The worm shaft of a rotary indexer is driven by a motor lying parallel to it, one turn for one turn. This is the gear on the worm shaft. Distances run outward from the spacer that it seats on.

- Shaft: 17 diameter, with a 5 x 5 x 14 key from 1 to 15.
- Spacer face, 23 across, at 0; a locknut, 25 across, tightens against the gear at 18.
- A fixed bearing nut, 42 across, has its face 1 mm behind the datum.
- Mating gear: 34 teeth, module 1.5, 20 degrees, teeth from 4 to 18. Centre distance 51, adjustable by sliding the motor.
- 4.8 N m, 2000 rev/min, both directions, many starts, in splashed oil.
- 300 a year.

Equal speeds and a 51 mm centre distance mean 34 teeth here too, 54 mm over the tips. The load is light: 4.8 / 0.0255 = 188 N on a 14 mm face. Wear from constant starting and reversing matters more, so I use 16MnCr5, turned, broached, hobbed, case-hardened and then ground in the bore.

The teeth cover 4 to 18 mm, in line with the mating gear. Behind them a 34 mm hub fills the last 4 mm to the spacer. It keeps the toothed rim 5 mm away from the fixed bearing nut, and it lets the whole 14 mm key lie inside the bore.

The locknut clamps the gear against the spacer, so it needs no set screw. The tooth gaps are cut 0.06 mm wider than nominal, to leave a little play at the nominal centres.

The part in CadQuery (millimetres):

```python
"""Driven gear. Z runs outward along the shaft; the spacer's face, 0 in the brief, is at z = 118."""

from math import acos, cos, degrees, pi, radians, sin, tan
import cadquery as cq

MODULE = 1.5
JOURNAL = 17
GEAR_TEETH = 34
GEAR_START = 122
GEAR_END = 136
GEAR_BACKLASH = 0.06
DRIVEN_HUB_D = 34
DRIVEN_HUB_START = 118
WORM_KEY = (5, 5, 14, 3, 2.3)


def polar(radius, angle):
    return radius * cos(radians(angle)), radius * sin(radians(angle))


GEAR_D = MODULE * (GEAR_TEETH + 2)


def keyway(key, bore):
    return cq.Workplane("XY").box(bore / 2 + key[4], key[0], 400, centered=(False, True, True))


def tooth_gap(teeth, backlash):
    """The first gap of a 20 degree involute gear that has a tooth on +x."""
    pitch_r = MODULE * teeth / 2
    base_r = pitch_r * cos(radians(20))

    def involute(r):
        return tan(acos(base_r / r)) - acos(base_r / r) if r > base_r else 0

    def flank(side):
        half = pi / 2 / teeth + backlash / 2 / pitch_r - involute(pitch_r)
        radii = [pitch_r + k * MODULE for k in (-1.25, -0.9, -0.5, 0, 0.5, 1.1)]
        return [polar(r, 180 / teeth + side * degrees(half + involute(r))) for r in radii]

    left, right = flank(1), flank(-1)[::-1]
    return (
        cq.Workplane("XY", origin=(0, 0, GEAR_START))
        .moveTo(*left[0])
        .spline(left[1:], includeCurrent=True)
        .lineTo(*right[0])
        .spline(right[1:], includeCurrent=True)
        .close()
        .extrude(GEAR_END - GEAR_START)
    )


def spur_teeth():
    gap = tooth_gap(GEAR_TEETH, GEAR_BACKLASH).val()
    return (
        cq.Workplane("XY")
        .polarArray(0, 0, 360, GEAR_TEETH)
        .eachpoint(lambda loc: gap.moved(loc))
    )


hub = (
    cq.Workplane("XY", origin=(0, 0, DRIVEN_HUB_START))
    .circle(DRIVEN_HUB_D / 2)
    .circle(JOURNAL / 2)
    .extrude(GEAR_START - DRIVEN_HUB_START)
    .faces("<Z")
    .edges()
    .chamfer(0.5)
)

gear = (
    cq.Workplane("XY", origin=(0, 0, GEAR_START))
    .circle(GEAR_D / 2)
    .circle(JOURNAL / 2)
    .extrude(GEAR_END - GEAR_START)
    .union(hub)
    .cut(keyway(WORM_KEY, JOURNAL))
    .cut(spur_teeth())
)

result = gear
```
